Four swivel casters carry a 90 kg indoor robot, and each needs something to fill the space between its plate and the chassis. The chassis underside is 122 mm above the floor; the top of the caster's plate is at 102 mm. That plate is 60 × 60 mm and 2.5 mm thick, with M6 screws on a 45 mm square, and the same screws go on up through the chassis to nuts. If the robot rocks onto two casters, one takes about 440 N. The four heights must agree, since the casters set the level of the robot's scanners. Floors are mopped. Make 800 a year.

The pad fills 122 − 102 = 20 mm, so flat bar of that thickness needs no machining on its two faces. I saw 60 mm lengths from 60 × 20 mm aluminium 6061-T6 bar and drill four 6.6 mm holes on the 45 mm square.

Four loose tubes would also fill the gap, but they would leave the thin caster plate unsupported between screws and give the fitter sixteen pieces a robot to hold in line. One solid block supports the whole plate. Its pressure is low: 440 N over about 3,460 mm² is 0.13 MPa.

Bar from one batch keeps the four heights close, which is what the scanners' level depends on. Aluminium stands up to mopping without a coating, so the pad adds no paint thickness to the height either.

CAD program (FreeCAD, mm):

```python
"""Caster pad. Its top, against the chassis, is at z = 0; CASTER_H and CHASSIS_Z are heights above the floor."""

import FreeCAD as App
import Part
from FreeCAD import Vector


def grid(dx, dy, x=0, y=0):
    """The four corners of a hole pattern."""
    return [(x + i * dx / 2, y + j * dy / 2) for i in (-1, 1) for j in (-1, 1)]


CASTER_H = 102
CASTER_PLATE = 60
CASTER_PITCH = 45
CHASSIS_Z = 122
CLEAR = {3: 3.4, 4: 4.5, 5: 5.5, 6: 6.6, 8: 9}


def pierce(shape, places, d, depth):
    holes = [Part.makeCylinder(d / 2, depth, Vector(x, y, -depth)) for x, y in places]
    return shape.cut(holes)


pad = Part.makeBox(CASTER_PLATE, CASTER_PLATE, CHASSIS_Z - CASTER_H,
                   Vector(-CASTER_PLATE / 2, -CASTER_PLATE / 2, CASTER_H - CHASSIS_Z))
pad = pierce(pad, grid(CASTER_PITCH, CASTER_PITCH), CLEAR[6], CHASSIS_Z - CASTER_H)

result = pad
Part.show(result)
```
